This is the upper shell of a brick-built robot's controller, one a year, used indoors. The datum is the middle of the controller's underside. The shell has 96 x 64 mm of room from z 21, where a tub ends, to z 38.4, studs excepted, and carries about 2 N on studs of 4.8 x 1.7 mm at 8 mm pitch. The circuit board's top is at z 26; 2.2 mm screws rise through it at x ±32, y ±16, to z 32.4. Six two-pole ports centre on x -24 and 16, y -16, 0 and 16, each with two 0.3 mm strips sprung against the board. Keys with 7.6 mm bodies and 6 mm heads stand at x -7.5 and 2.5, y ±24. The display shows 14 x 32 mm at x -5.75. A window 46 mm wide fills the end at -x; its flange has 2 mm holes at x -42, y ±16 for pegs under the roof, which only locate it; the tray and the tub's rim keep it up. The board's beeper is at x -37.3, y 23.4. A tray's band of 92.3 x 60.4 mm stands inside the shell up to z 23. Pins of 4.72 mm may enter the sides at x ±16, z 31.4.

So many bosses, slots and sockets in a single shell suit powder printing, which needs no supports and no mould. PA12 also lets me melt pegs over the contacts.

The walls are 1.54 mm and the roof 1.3 mm. Four bosses of 4.6 mm come down to the board and clamp it. Their 1.75 mm pilots give the screws 6.4 mm of hold.

Each port strip sits on two pegs and shares a middle post with its twin. Heated, these swell to fill their holes and form heads against the strips' spring. The strips press on the board rather than being soldered to it, so no iron comes near the plastic and the board lifts out. Slots through the sides of the port studs let the contact tongues through.

Keys slide in guides 6 mm long with 0.2 mm all round. Each side socket hangs on a web from the roof, with a rib behind it that keeps a pin's end off the board.

The model, in CadQuery:

```python
"""Controller top, drawn with its pegs already staked; set staked to False for the solid to print."""

import cadquery as cq

PITCH, PLATE, BRICK, GAP = 8, 3.2, 9.6, 0.2
STUD_D = 4.8
STUD_H = 1.7
LEAD_IN = 0.3
CLUTCH = 0.04  # only thickens the wall here, to match the robot's bricks, whose walls grip studs
WALL, ROOF = 1.5 + CLUTCH, 1.1
HOLE_D = 4.95  # Technic's 4.9, opened a little for printing
HOLE_Z, CBORE_D, CBORE_H = 5.8, 6.2, 0.8
BEAM_W = PITCH - GAP
STRIP_T = 0.3
PEG_D = 1.8
PEG_HOLE = 2
STAKE_D = 2.8
STAKE_H = 0.9
PLAY = 0.15
POLE_INNER = 1.25
POLE_PEGS = [(-1.5, 3.5), (1.5, 3.5)]
TONGUE_W = 2
NOTCH = (5.35, 6.45)
RCX_L, RCX_W, RCX_H, RCX_SEAM, RCX_ROOF = 12 * PITCH - GAP, 8 * PITCH - GAP, 4 * BRICK, 21, 1.3
RCX_TOP = RCX_H - RCX_SEAM
BEVEL_X, BEVEL_Y, BEVEL_H = 32, 24, 2.5
SOCKET_X, SOCKET_Z, SOCKET_D = 16, HOLE_Z + 8 * PLATE, 7.2  # Technic pin holes in the sides
SOCKET_L, SOCKET_RELIEF = BEAM_W - CBORE_H, 1.3  # as in a beam, a pin's barbs click out behind the bore
INPUT_X, OUTPUT_X, PORT_YS = -24, 16, (-16, 0, 16)
PORTS = [(x, y) for x in (INPUT_X, OUTPUT_X) for y in PORT_YS]
KEYS = {"View": (-7.5, -24), "Power": (2.5, -24), "Program": (-7.5, 24), "Run": (2.5, 24)}
KEY_D = 6
KEY_BODY_D = 7.6
KEY_GUIDE_L = 6
KEY_SKIN = 1
KEY_PART = 0.002  # keeps neighbouring guides from touching along a line
WINDOW_W = 46
WINDOW_PEGS = [(-42, -16), (-42, 16)]
LCD_X = -4.5
LCD_VIEW = (14, 32)
BOARD_SIZE = (86, 58, 1.6)
BOARD_Z = 24.4
BOARD_TOP = BOARD_Z + BOARD_SIZE[2]
PORT_STAKE = 2 * POLE_INNER - GAP, 2 * POLE_INNER, 4.6  # headed pegs hold a port's two strips against their legs' spring; one post swells between them, and is headed over both
BEEPER, SOUND_HOLE_D = (-37.3, 23.4), 2
SOUND_HOLES = [(BEEPER[0] + k * 3, BEEPER[1] + 3.2) for k in (-1, 0, 1)]
SCREWS = [(x * 32, y * 16) for x in (-1, 1) for y in (-1, 1)]
SCREW_PILOT = 1.75
BOSS_D = 4.6


def oblong(length, width, z=0, places=((0, 0),)):
    return cq.Workplane("XY").workplane(offset=z).pushPoints(list(places)).rect(length, width)


def discs(d, places=((0, 0),), z=0, plane="XY"):
    return cq.Workplane(plane).workplane(offset=z).pushPoints(list(places)).circle(d / 2)


def grid(nx, ny, at=(0, 0)):
    """Places on the stud pitch, centred on a point."""
    return [(at[0] + (i - (nx - 1) / 2) * PITCH, at[1] + (j - (ny - 1) / 2) * PITCH) for i in range(nx) for j in range(ny)]


def studs(places, z):
    return discs(STUD_D, places, z).extrude(STUD_H).faces(">Z").edges().chamfer(LEAD_IN)


def stakes(places, z, staked, sizes=(PEG_D, PEG_HOLE, STAKE_D)):
    """Pegs through the feet of contacts. They are printed plain; staked, they swell to fill their holes and get heads."""
    plain, shank, head = sizes
    if staked:
        heads = discs(head, places, z - STRIP_T).extrude(-STAKE_H)
        return discs(shank, places, z).extrude(-STRIP_T).union(heads)
    return discs(plain, places, z).extrude(-(STRIP_T * shank**2 + STAKE_H * head**2) / plain**2)


def pole_notches(ports, ceiling):
    """A slot through the roof and through the side of each stud of a connector, for its tongue."""
    width, depth = TONGUE_W + GAP, NOTCH[1] - NOTCH[0]
    u, v = PITCH / 2, sum(NOTCH) / 2
    along = [(x + k * u, y + k * v) for x, y in ports for k in (1, -1)]
    across = [(x - k * v, y + k * u) for x, y in ports for k in (1, -1)]
    return oblong(width, depth, ceiling, along).extrude(PLATE).union(oblong(depth, width, ceiling, across).extrude(PLATE))


def pole_pegs(ports):
    return [(x + k * u, y + k * v) for x, y in ports for k in (1, -1) for u, v in POLE_PEGS]


def bevels(x, lower=0):
    """Section of the slopes along both sides of the controller's ends."""
    rate, out = BEVEL_H / (RCX_W / 2 - BEVEL_Y), RCX_W / 2 + 1
    section = cq.Workplane("YZ", origin=(x, 0, 0))
    for s in (1, -1):
        section = section.polyline([
            (s * (BEVEL_Y - 1), RCX_H + rate - lower),
            (s * out, RCX_H - (out - BEVEL_Y) * rate - lower),
            (s * out, RCX_H + rate),
        ]).close()
    return section


staked = True

ceiling, side = RCX_H - RCX_ROOF, RCX_W / 2
sockets = [(-SOCKET_X, SOCKET_Z), (SOCKET_X, SOCKET_Z)]

cavity = oblong(RCX_L - 2 * WALL, RCX_W - 2 * WALL, RCX_SEAM).extrude(RCX_TOP - RCX_ROOF)
for end in (1, -1):
    cavity = cavity.cut(bevels(end * (BEVEL_X - WALL), RCX_ROOF + 0.1).extrude(end * RCX_L))

part = oblong(RCX_L, RCX_W, RCX_SEAM).extrude(RCX_TOP).cut(cavity)
for end in (1, -1):
    part = part.cut(bevels(end * BEVEL_X).extrude(end * RCX_L))

for way in (1, -1):
    # a web carries each socket up to the roof; a rib screens the board behind it
    webs = [(x, -way * (side - (SOCKET_L + 0.5) / 2)) for x, z in sockets]
    ribs = [(x, -way * (side - SOCKET_L - SOCKET_RELIEF - ROOF / 2)) for x, z in sockets]
    part = (
        part
        .union(oblong(SOCKET_D + 0.1, SOCKET_L - 0.5, ceiling, webs).extrude(SOCKET_Z - ceiling))
        .union(oblong(HOLE_D, ROOF, ceiling, ribs).extrude(SOCKET_Z - HOLE_D / 2 - ceiling))
        .union(discs(SOCKET_D, sockets, way * (side - 0.6), "XZ").extrude(-way * (SOCKET_L - 0.7)))
        .cut(discs(HOLE_D, sockets, way * side, "XZ").extrude(-way * SOCKET_L))
        .cut(discs(CBORE_D, sockets, way * side, "XZ").extrude(-way * CBORE_H))
    )

# A notch through an end wall
part = part.cut(oblong(4, WINDOW_W + 2 * PLAY, RCX_SEAM, [(-RCX_L / 2, 0)]).extrude(RCX_TOP - RCX_ROOF))

part = (
    part
    .union(discs(PEG_D, WINDOW_PEGS, ceiling).extrude(-2 * RCX_ROOF))
    .union(discs(BOSS_D, SCREWS, ceiling).extrude(BOARD_TOP - ceiling))
    .cut(discs(SCREW_PILOT, SCREWS, BOARD_TOP).extrude(ceiling - BOARD_TOP - 1))
    .union(studs(grid(4, 6, (INPUT_X - PITCH, 0)) + grid(5, 6, (OUTPUT_X + 1.5 * PITCH, 0)), RCX_H))
    .cut(pole_notches(PORTS, ceiling))
    .union(stakes(pole_pegs(PORTS), ceiling, staked))
    .union(stakes(PORTS, ceiling, staked, sizes=PORT_STAKE))
)

for key in KEYS.values():
    part = part.union(discs(KEY_BODY_D + 2 * GAP + 2 * KEY_SKIN - KEY_PART, [key], ceiling).extrude(-KEY_GUIDE_L))

part = (
    part
    .cut(discs(KEY_BODY_D + 2 * GAP, KEYS.values(), ceiling).extrude(-KEY_GUIDE_L))
    .cut(discs(KEY_D + 2 * GAP, KEYS.values(), ceiling).extrude(RCX_ROOF))
    .cut(discs(SOUND_HOLE_D, SOUND_HOLES, RCX_H).extrude(-PITCH / 2))
    .cut(oblong(*LCD_VIEW, ceiling, [(LCD_X - 1.25, 0)]).extrude(RCX_ROOF))
)

result = part
```
